On a small robot a post stands on a flexible PETG sheet, 0.76 mm thick, and a link pushes its top to and fro with 6 N, 15 mm above the sheet. A stalled drive may overload the sheet, and need not be designed for. This part lies under the sheet at the post's hole and keeps that moment from working on the hole's rim alone. An M2 x 8 cap screw with a 3.8 mm head comes up through part and sheet, then through a 0.3 mm washer and a 1.6 mm nut, and must still enter the post by 4 mm. The sheet's free edge is 11.5 mm from the hole's centre, and the sheet bends at every stride, once a second. Twenty a year are wanted.

The post brings 6 x 15 = 90 N mm to a sheet that is held by a 3.8 mm screw head. A disc 12 mm across carries that moment out to a ring about three times as wide, and still stays 5.5 mm inside the sheet's edge.

I cut it by laser from an offcut of the same 0.762 mm PETG. Bonded all over with cyanoacrylate, it doubles the thickness locally, so the section there is four times as strong in bending. Being the same plastic, it flexes with the sheet; a steel disc would make a harder step at its edge.

The screw still enters the post by 8 - 2 x 0.762 - 0.3 - 1.6 = 4.6 mm. The 2.2 mm hole clears the screw, which centres the disc while the glue sets.

The part in FreeCAD (millimetres):

```python
"""Backing washer."""

import FreeCAD as App
import Part
from FreeCAD import Vector

CLEARANCE_HOLE = 2.2  # ISO 273 fine
SHEET = 0.762  # 0.030 inch shim, for the robot's stiffness and its jump; half of this folds up under the robot's weight
BACKING_D = 12  # a disc of the same sheet, bonded under each post; it spreads the post's moment

backing = Part.makeCylinder(BACKING_D / 2, SHEET)
hole = Part.makeCylinder(CLEARANCE_HOLE / 2, SHEET + 2, Vector(0, 0, -1))
backing = backing.cut(hole)

result = backing
Part.show(result)
```
